Cooling water enters and leaves a furnace's water jacket through two short connections. Design the connection, one part for both places.

- The jacket is a steel cylinder, 1880 mm outside, with a 6 mm wall. The connections point straight outward, 330 behind the vessel's front face: the inlet 20° from the lowest point, the outlet 35° from the highest.
- The water space behind the wall is only 17 deep, and nothing may stick into it.
- A rubber hose of 26 bore ends at each, with a fitting that seats on the connection's outer rim.
- Flow is about 70 l/min. Pressure can reach 4 bar.
- The hole in the jacket can be bored to suit.
- 24 a year.

This is a piece of 33.7 × 4 pipe in S235, sawn to 70 mm and welded into the jacket. Its bore of 25.7 carries on the hose's 26 without a step worth mentioning, and 70 l/min through 519 mm² runs at 2.2 m/s.

Both ends are square saw cuts. Across 33.7 mm the jacket's inside curves by only 0.15 mm, so the inner end can lie flush with it uncoped, and the 17 mm water space stays open. That leaves 64 mm outside, with room for the weld and the hose's fitting.

Pressure asks little of the wall: 0.4 × 25.7 / (2 × 4) = 1.3 MPa. The rest of the 4 mm is there for welding to a 6 mm jacket and for rust, since plain steel stands in water here.

The model, in CadQuery:

```python
"""Jacket stub."""

import cadquery as cq

JACKET_STUB_D = 33.7
d = JACKET_STUB_D
wall = 4
length = 70

result = cq.Workplane("XY").circle(d / 2).circle(d / 2 - wall).extrude(length)
```
